Design the member that carries wing bending straight across a drone's body. At 3.2 g each wing puts 1,440 N m into it, equal and opposite. Measured from the body's centreline and the beam's mid-height, a wing fitting 98 mm high lies flat on its front face at each end, from 506 mm outward, bonded and on M6 screws at 520, 570 and 620 mm and 20 mm above and below. A ledge bar on the rear face shares the lower screws. Two keels cross it at ±200 mm and two ribs at ±400 mm, joined to it by angles 96 mm high. Power leads must pass through it at ±300 mm. The skins leave 130 mm of height at the ends. Twelve are built a year, and each gram counts.

The moment is the same from fitting to fitting, so one constant section suits the whole length. A channel 116 mm deep and 32 mm wide in 2.28 mm sheet uses most of the height. At the large holes its section modulus is about 11,200 mm³, so 1,440 N m gives 128 MPa, about half of what 6061-T6 yields at.

The flanges point forward, and a 6 mm bend radius leaves 99.4 mm of flat web between them, enough for the 98 mm fitting. The fitting's bond takes the moment into the web at about 4 MPa. The screws alone would not do: the four corner ones would press on the 2.28 mm sheet with about 460 MPa, and 6061-T6 yields under a screw at about 400 MPa.

Five 58 mm holes lie along the middle of the web, where bending stress is low. They save mass, and the outer two pass the leads. They keep clear of the keels and ribs, whose angles need whole web for bonding.

It is laser-cut and folded, 1,280 mm long, with no tooling of its own.

The part in CadQuery (millimetres):

```python
"""Main beam. A carry-through channel from wing fork to wing fork.

It is drawn lying on the rear face of its web: x runs along the span from the centreline, y up from mid-height, z forward.
"""

import cadquery as cq

HANDS = (1, -1)
BEAMS = {  # middle height above the floor, depth, flange, thickness, bend radius
    "main": (555, 116, 32, 2.28, 6)}
BEAM_HOLE_D = {"main": 58}
BEAM_END, BEAM_HOLES = 640, (-300, -100, 0, 100, 300)
PIVOT_X = 570
LEDGE_SCREW_X = (-50, 0, 50)
LEDGE_SCREW_Z = 535
CLEAR = {3: 3.4, 4: 4.5, 5: 5.5, 6: 6.6, 8: 9, 10: 10.5}


def fork_screws(which):
    """Place along the span and height above the floor of the screws through a fork and its beam; the lower row goes on into the ledge bar."""
    rows = (LEDGE_SCREW_Z, 2 * BEAMS[which][0] - LEDGE_SCREW_Z)
    return [(PIVOT_X + x, z) for z in rows for x in LEDGE_SCREW_X]


which = "main"

z, depth, width, t, r = BEAMS[which]
inside = (
    cq.Workplane("XY")
    .box(2 * BEAM_END, depth - 2 * t, width, centered=(True, True, False))
    .edges("|X and <Z").fillet(r)
    .translate((0, 0, t))
)
beam = (
    cq.Workplane("XY")
    .box(2 * BEAM_END, depth, width, centered=(True, True, False))
    .edges("|X and <Z").fillet(r + t)
    .cut(inside)
)
holes = (
    cq.Workplane("XY")
    .pushPoints([(x, 0) for x in BEAM_HOLES])
    .circle(BEAM_HOLE_D[which] / 2)
    .extrude(t)
)
screws = (
    cq.Workplane("XY")
    .pushPoints([(hand * x, height - z) for x, height in fork_screws(which) for hand in HANDS])
    .circle(CLEAR[6] / 2)
    .extrude(t)
)

result = beam.cut(holes).cut(screws)
```
